- Closes the rear and both ends of a mains socket box under a table's edge.
- The other half is a folded 1.5 mm steel channel: front, top and bottom. It is 148 mm long, 89 mm high inside and 45 mm deep outside, with 1.5 mm inside radii at the front.
- Datum: the middle of the rear face.
- A cable gland with an M16 thread enters at the datum; its locknut is 22 mm across flats.
- An M4 earth stud is welded inside, 35 mm to one side of the datum.
- The socket's terminals reach to 25 mm from the rear face; wires must turn in the space behind them.
- No load but the tug of the lead. Splashes must stay out, and the metal must be earthed throughout.
- 3,000 a year.

Three sides are open, so one folded U closes them all and leaves only edges to weld. I cut it by laser from 1.5 mm DC01 sheet, the same thickness as the channel, which makes the seam easy to weld. DC01 folds cleanly at an inside radius of one thickness.

The back is 148 mm long, flush with the channel's ends. It is 89 mm high, so it slips between top and bottom. The ends are 43.5 mm deep and meet the inside of the front, and their far corners are rounded by 1.5 mm to follow the channel's bends. The seam can then be welded all round, which keeps water out and carries the earth.

One 16.3 mm hole in the middle takes the gland. The back is otherwise plain, which leaves about 23 mm behind the terminals for the wires. Powder coat follows welding, with the earth point masked.

The part in CadQuery (millimetres):

```python
"""Box back. Back and both ends; the corners of the ends follow the other half's bends.

Drawn lying on its rear face: the datum is the origin, the front is toward +z, and the height runs along y.
"""

import cadquery as cq

BOX_W = 148
BOX_H = 92
BOX_L = 45
BOX_T = 1.5
GLAND_HOLE = 16.3


def channel(width, height, t):
    """The section of a folded U that stands on z = 0, with an inside radius of one thickness."""
    return (
        cq.Workplane("XZ")
        .moveTo(-width / 2, height)
        .lineTo(-width / 2, 2 * t)
        .tangentArcPoint((2 * t, -2 * t))
        .lineTo(width / 2 - 2 * t, 0)
        .tangentArcPoint((2 * t, 2 * t))
        .lineTo(width / 2, height)
        .lineTo(width / 2 - t, height)
        .lineTo(width / 2 - t, 2 * t)
        .tangentArcPoint((-t, -t))
        .lineTo(-width / 2 + 2 * t, t)
        .tangentArcPoint((-t, t))
        .lineTo(-width / 2 + t, height)
        .close()
    )


result = (
    channel(BOX_W, BOX_L - BOX_T, BOX_T)
    .extrude(BOX_H / 2 - BOX_T, both=True)
    .edges("|X and >Z")
    .fillet(BOX_T)
    .faces("<Z")
    .workplane(origin=(0, 0, 0))
    .hole(GLAND_HOLE)
)
```
